A small drive shaft in a robot's wrist runs in ball bearings inside a 22 mm bore, and this piece closes the bore's outer end so that a spring washer, 16 mm inside and 21.6 outside, keeps pressing the bearings inward with 60 N. It lies on a flat steel face 65 mm across with four M3 screw holes on a 52 mm circle at 45°, and the same screws hold that steel carrier to the wrist; the 10 mm shaft turns through the middle, and a pulley starts 5.5 mm above the face, with 3 mm of that taken by the screw heads. Yearly need: 300.

Only 60 N bends this plate, so thickness is a matter of room: 5.5 mm to the pulley less 3 mm of screw head leaves 2.5. The plate is 2 mm thick and keeps 0.5 mm clear.

The hole in the middle is 18 mm. That covers the rim of the 22 mm bore by 2 mm all round, enough to catch the washer's outer part, and stays 4 mm away from the turning shaft. The outside is 62 mm, just within the 65 mm face, and leaves metal beyond the M3 heads.

It is a flat ring with four 3.4 mm holes, laser cut from DC01 sheet. Nothing needs machining: the plate's inner face lies on the carrier, so its thickness does not change the washer's load.

The part in build123d (millimetres):

```python
"""Bearing retainer."""

import math
from build123d import *

CUT = Mode.SUBTRACT
CLEAR = {3: 3.4, 4: 4.5, 5: 5.5, 6: 6.6, 8: 9, 10: 11, 12: 14}


def polar(radius, angle):
    return radius * math.cos(math.radians(angle)), radius * math.sin(math.radians(angle))


def circle_of(pcd, count, start=0):
    return [polar(pcd / 2, start + 360 * k / count) for k in range(count)]


TRUNNION_HOLES = (52, 4, 45)
RETAINER = (62, 18, 2)
size = RETAINER
holes = TRUNNION_HOLES
screw = 3

with BuildPart() as part:
    with BuildSketch():
        Circle(size[0] / 2)
        Circle(size[1] / 2, mode=CUT)
        with Locations(*circle_of(*holes)):
            Circle(CLEAR[screw] / 2, mode=CUT)
    extrude(amount=size[2])

result = part.part
```
